A spraying drone carries 30 litres under its frame; 400 tanks a year. Datum: ground below the aircraft's centre, x rearward, mm.

- Fill from both sides through 86 mm spigots at x=0, y=±265, z=361, leaning 30 degrees outward. Drain fully through a 20 mm outlet at x=-111, y=0.
- M4 threads:
  - leg blocks (±102,±152,389), (±146,±152,389)
  - skid saddles below z=180, at x=±92, y=±223 and ±267
  - front face x=-173, (y,z): pumps (±27,226), (±97,226); meter (±30,340); electronics (±74,414)
  - sensor under z=128: x=-111, y=66 and 114
  - outlet: x=-89 and -133, y=0
- Stay under z=464, between blocks at y=±152.
- A 13 mm peg reaches down to z=446 at x=-126; turned round, the airframe must not seat.
- Leave room for the battery (x>185, |y|<139, z>288; 9.5 kg) and for the pumps (x<-173, |y|<120). Set the liquid forward, against the battery.
- 300 N of liquid at a 2 g touchdown; pesticides.

Pesticides and a large hollow shape at 400 a year lead to HDPE, rotomoulded, whose tools cost far less than blow moulds. The wall is 3 mm, and most outer edges have about 10 mm radii.

The tank fills what its neighbours leave. A hump rises between the leg blocks to z = 460, wings rest on the skids, and four lobes reach forward and back beside pumps and battery. A vault under the rear half takes volume away there. It parts the liquid and moves its weight forward.

The floor's lowest point is a conical sump at z = 114, with the outlet in it. As drawn, the tank doesn't drain fully: the floors of belly, lobes and wings are level, and puddles 2 to 3 mm deep on their 0.11 m² can keep 0.2 to 0.3 litres of pesticide. Before the mould is made, these floors must be given a fall of at least 2 degrees toward the sump, all but the screwed seats. The peg drops into a groove 18 mm deep in the hump's front. There is none at the rear, so a reversed airframe stands on its peg.

Threads can't be moulded well in HDPE, so 28 round-ended pockets, 8 mm wide, take heat-set inserts afterwards. The filler mouths are cut after moulding.

As drawn, the tank grips its mould: the vault's walls, 217 mm deep, and the lobes' walls beside both bays have no draft, and HDPE shrinks 2 to 3% onto the mould there. Before the mould is made, the vault must narrow upward by 2 degrees on each wall, from 256 to about 241 mm in width, and the lobes' walls need 1 degree, which still clears pumps and battery.

The part in build123d (millimetres):

```python
"""Tank. Holds 30 litres up to the mouths of its fillers, and drains through its sump."""

import functools
import math
from build123d import *

TANK_WALL, TANK_R, TANK_BLEND, TANK_X, TANK_LOW, SHOULDER, HUMP_TOP, HUMP_Y = 3, 10, 6, 173, 128, 380, 460, 150.5
BELLY_Y, SHOULDER_Y, WING_Y, WING_LOW, WING_EDGE, CHINE_Z = 170, 223, 284, 180, 228, 298
CHEEK = [(120, TANK_LOW), (226, TANK_LOW), (271, 231), (264, 330), (245, SHOULDER), (120, SHOULDER)]
PUMP_BAY_Y, BATTERY_BAY_Y, BAY_BLEND = 125, 148, 2
VAULT_X, VAULT_Y, VAULT_TOP, VAULT_R = -50, 128, 345, 20  # a vault under the rear half parts the liquid, and sets its weight against the battery's
SUMP_X, SUMP_D, SUMP_LOW = -111, 78, 114
KEY_PEG, KEY_GROOVE = (-126, 0), (44, 18)  # turned round, the airframe stands on this peg and doesn't seat
FILLER = (265, 361)
FILLER_LEAN = 30
MOUTH_D = 86
INSERT_D, INSERT_L = 8, 12  # set hot into moulded pockets, not moulded in
SKID_D = 28
SKID_LEAN = 13
SKID_Y = 180
SKID_TOP = 446
SKID_MIDDLE = WING_LOW - SKID_D / 2
SADDLE_X = 92
SADDLE_SCREW = 22
SADDLE_Y = SKID_Y + (SKID_TOP - SKID_MIDDLE) * math.tan(math.radians(SKID_LEAN))
BLOCK_X = 124
BLOCK_T = 28
BLOCK_LOW_Z = 389
BLOCK_LOW_X = (22, 38)
PUMP_Y = 62
PUMP_Z = 163
PUMP_PLATE_SCREWS = [(-35, 63), (35, 63)]
METER_Z = 362
TRAY_Z = 414
SENSOR = (SUMP_X, 90)
ADD = Mode.ADD
CUT = Mode.SUBTRACT
KEEP = Mode.INTERSECT
X, Y, Z = Vector(1, 0, 0), Vector(0, 1, 0), Vector(0, 0, 1)
SIDES = (-1, 1)


def tan(angle):
    return math.tan(math.radians(angle))


def four(a, b):
    return [(i * a, j * b) for i in SIDES for j in SIDES]


def about_y(half):
    """An outline from its half, mirrored about its second axis."""
    return [*half, *((-a, b) for a, b in reversed(half) if a)]


def rectangle(us, vs):
    return [(us[0], vs[0]), (us[1], vs[0]), (us[1], vs[1]), (us[0], vs[1])]


def span(width, middle=0):
    return middle - width / 2, middle + width / 2


def inset(points, by):
    """The polygon, anticlockwise, with each side moved inward."""
    p = [Vector(*q) for q in points]
    if sum(p[i - 1].cross(p[i]).Z for i in range(len(p))) < 0:
        p.reverse()
    normals = [Z.cross(p[i] - p[i - 1]).normalized() for i in range(len(p))]
    moved = [q + (a + b) * (by / (1 + a.dot(b))) for q, a, b in zip(p, normals, normals[1:] + normals[:1])]
    return [(q.X, q.Y) for q in moved]


def outline(plane, points, r=0):
    with BuildSketch(plane) as sketch:
        Polygon(*inset(points, 0), align=None)
        if r:
            fillet(sketch.vertices(), r)
    return sketch.sketch


def pad(points, heights, plane=Plane.XY, r=0, draft=0, mode=ADD):
    """Extrudes a polygon between two heights; with draft it narrows from the first to the second."""
    start, end = heights
    first, lean = outline(plane.offset(start), points, r), abs(end - start) * tan(draft)
    if draft:
        return loft([first, outline(plane.offset(end), inset(points, lean), r and r - lean)], ruled=True, mode=mode)
    return extrude(first, end - start, dir=plane.z_dir, mode=mode)


def brick(xs, ys, zs, **how):
    return pad(rectangle(xs, ys), zs, **how)


def peg(at, way, d, length, draft=0):
    plane = Plane(Vector(at), z_dir=way)
    return Solid.make_cone(d / 2, d / 2 - length * tan(draft), length, plane) if draft else Solid.make_cylinder(d / 2, length, plane)


def holes(places, way, d, depth, draft=0):
    add([peg(at, way, d, depth, draft) for at in places], mode=CUT)


def turned(profile, plane=Plane.XY, mode=ADD):
    """Revolves (radius, height) points about the plane's normal."""
    section = outline(Plane(plane.origin, plane.x_dir, -plane.y_dir), profile)
    return revolve(section, Axis(plane.origin, plane.z_dir), mode=mode)


def creases(part, hollow=True, over=8):
    """The edges at which two faces meet in a valley, or in a ridge, and turn by over so many degrees."""
    faces = {}
    for face in part.faces():
        for edge in face.edges():
            faces.setdefault(edge, []).append(face)
    normals = {edge: [face.normal_at(edge @ 0.5) for face in pair] for edge, pair in faces.items() if len(pair) == 2 and edge.length > 0.01}
    return [edge for edge, (a, b) in normals.items() if a.get_angle(b) > over and part.solid().is_inside(edge @ 0.5 + (a - b).normalized() * 0.2) == hollow]


def point(place, x=0, y=0, z=0):
    return (place * Pos(x, y, z)).position


def heading(place, way):
    return point(place, *way) - place.position


def facing(at, way):
    """The place of a screw, nut or insert whose own z points that way."""
    return Plane(Vector(at), z_dir=way).location


HALF_TURNS = [Rot(0, 0, 180), Rot(0, 0, 0)]  # left, right
FILLERS = [turn * Pos(0, *FILLER) * Rot(-FILLER_LEAN, 0, 0) for turn in HALF_TURNS]
TANK_FRONT = Plane((-TANK_X, 0, 0), -Y, -X)  # seen from the nose: x to the right, y up
OUTLET_SCREW, METER_SCREW, TRAY_SCREW, SENSOR_SCREW = 22, 30, 74, 24
FRONT_INSERTS = dict(plate=[(s * PUMP_Y + u, PUMP_Z + v) for s in SIDES for u, v in PUMP_PLATE_SCREWS],
                     meter=[(s * METER_SCREW, METER_Z - 22) for s in SIDES], tray=[(s * TRAY_SCREW, TRAY_Z) for s in SIDES])
SADDLE_INSERTS = [(x, y + s * SADDLE_SCREW, WING_LOW) for x, y in four(SADDLE_X, SADDLE_Y) for s in SIDES]
BLOCK_INSERTS = [(x + s * BLOCK_LOW_X[0], y, BLOCK_LOW_Z) for x, y in four(BLOCK_X, HUMP_Y) for s in SIDES]
SENSOR_INSERTS = [(SENSOR[0], SENSOR[1] + s * SENSOR_SCREW, TANK_LOW) for s in SIDES]
OUTLET_INSERTS = [(SUMP_X + s * OUTLET_SCREW, 0, SUMP_LOW) for s in SIDES]
FLUSH_SEATS = [*(facing(TANK_FRONT.from_local_coords(p), -X) for group in FRONT_INSERTS.values() for p in group),
               *(facing(at, -Z) for at in SADDLE_INSERTS + SENSOR_INSERTS + OUTLET_INSERTS)]
BLOCK_SEATS = [facing(at, Y * at[1]) for at in BLOCK_INSERTS]
INSERT_PROUD = SKID_Y - BLOCK_T - HUMP_Y  # those of the leg blocks stand proud, and the blocks bear on them
CHINE_Y = SHOULDER_Y + (WING_Y - SHOULDER_Y) * (SHOULDER - CHINE_Z) / (SHOULDER - WING_EDGE)


def tank_cheek(sx, sy, wall):
    """One of the four lobes beside the pump bay and the battery bay."""
    bay = BATTERY_BAY_Y if sx > 0 else PUMP_BAY_Y
    section = [(bay, TANK_LOW), (BELLY_Y, TANK_LOW), (CHINE_Y, CHINE_Z), (SHOULDER_Y, SHOULDER), (bay, SHOULDER)]
    with BuildPart() as cheek:
        pad(inset([(sy * y, z) for y, z in section], wall), span(600), Plane.YZ)
        pad(inset([(sx * x, z) for x, z in CHEEK], wall), span(600), Plane.XZ, mode=KEEP)
        fillet(cheek.edges(), TANK_R - wall)
    return cheek.part


def filler_boss(wall):
    with BuildPart() as boss:
        brick(span(156 - 2 * wall), span(136 - 2 * wall), (-110, -wall), r=32 - wall)
        fillet(boss.edges().group_by(Axis.Z)[-1], TANK_R - wall)
    return boss.part


def insert_seat(wall, deep):
    """The round-ended pocket of an insert; with a wall, its boss inside the tank."""
    r = INSERT_D / 2 + wall
    with BuildPart() as boss:
        with BuildSketch(Plane.XZ):
            with BuildLine():
                Polyline((0, -deep - r), (0, 0), *([(r + 1.4 * wall, 0), (r, -1.4 * wall)] if wall else [(r, 0)]), (r, -deep))
                RadiusArc((r, -deep), (0, -deep - r), r)
            make_face()
        revolve()
    return boss.part


def tank_hollows(wall):
    """The vault, and the groove for the airframe's key peg."""
    wide, deep = KEY_GROOVE
    with BuildPart() as hollows:
        fillet(brick((VAULT_X - wall, 300), span(2 * (VAULT_Y + wall)), (0, VAULT_TOP + wall)).edges(), VAULT_R + wall)
        brick((-300, KEY_PEG[0] + wide / 2 + wall), span(wide + 2 * wall), (HUMP_TOP - deep - wall, 600))
        fillet(hollows.edges(Select.LAST), TANK_BLEND + wall)
    return hollows.part


def tank_sump(wall):
    with BuildPart() as sump:
        turned([(0, SUMP_LOW + wall), (SUMP_D / 2 - wall * tan(30), SUMP_LOW + wall), (SUMP_D / 2 + (20 - 2 * wall) * tan(30), SUMP_LOW + 20), (0, SUMP_LOW + 20)], Plane((SUMP_X, 0, 0)))
        fillet(sump.edges().sort_by(Axis.Z)[0], TANK_BLEND - wall)
    return sump.part


@functools.cache
def tank_body(wall):
    """The tank as its mould shapes it; with a wall, the room inside."""
    armpit = BELLY_Y + (CHINE_Y - BELLY_Y) * (WING_LOW - TANK_LOW) / (CHINE_Z - TANK_LOW)
    section = about_y([(BELLY_Y, TANK_LOW), (armpit, WING_LOW), (WING_Y, WING_LOW), (WING_Y, WING_EDGE), (SHOULDER_Y, SHOULDER), (HUMP_Y, SHOULDER), (HUMP_Y, HUMP_TOP)])
    hollows = [Vector(0, s * y, z) for s in SIDES for y, z in ((armpit, WING_LOW), (HUMP_Y, SHOULDER))]
    boss, deep_seat, shallow_seat = filler_boss(wall), insert_seat(wall, INSERT_L), insert_seat(wall, INSERT_L - INSERT_PROUD)
    with BuildPart() as body:
        pad(inset(section, wall), span(2 * (TANK_X - wall)), Plane.YZ)
        fillet([e for e in body.edges() if min((e.center() - p).length for p in hollows) > 10], TANK_R - wall)
        add(tank_hollows(wall), mode=CUT)
        fillet(creases(body.part, hollow=False), TANK_R - 2 - wall)
        add(tank_sump(wall))
        fillet([e for e in creases(body.part) if abs((e @ 0.5).Y) < VAULT_Y], TANK_BLEND + wall)
        add([tank_cheek(sx, sy, wall) for sx, sy in four(1, 1)])
        with Locations(FILLERS):
            add(boss)
        fillet([e for e in creases(body.part) if abs((e @ 0.5).Y) > BELLY_Y], TANK_BLEND + wall)
        fillet(creases(body.part), BAY_BLEND + wall)
        with Locations(FLUSH_SEATS):
            add(deep_seat, mode=CUT)
        with Locations(BLOCK_SEATS):
            add(shallow_seat, mode=CUT)
        if not wall:
            for place in FILLERS:  # the lug for a cap's tether, without its eye
                pad([(60, -34), (70, -34), (77, -26), (77, -11), (60, -11)], span(3), Plane(place * Plane.YZ.location))
    return body.part


OUTLET_D = 20

with BuildPart() as tank:
    add(tank_body(0))
    add(tank_body(TANK_WALL), mode=CUT)
    for place in FILLERS:
        holes([place.position], heading(place, -Z), MOUTH_D, 2 * TANK_WALL)
    holes([(SUMP_X, 0, SUMP_LOW)], Z, OUTLET_D, 2 * TANK_WALL)

result = tank.part
```
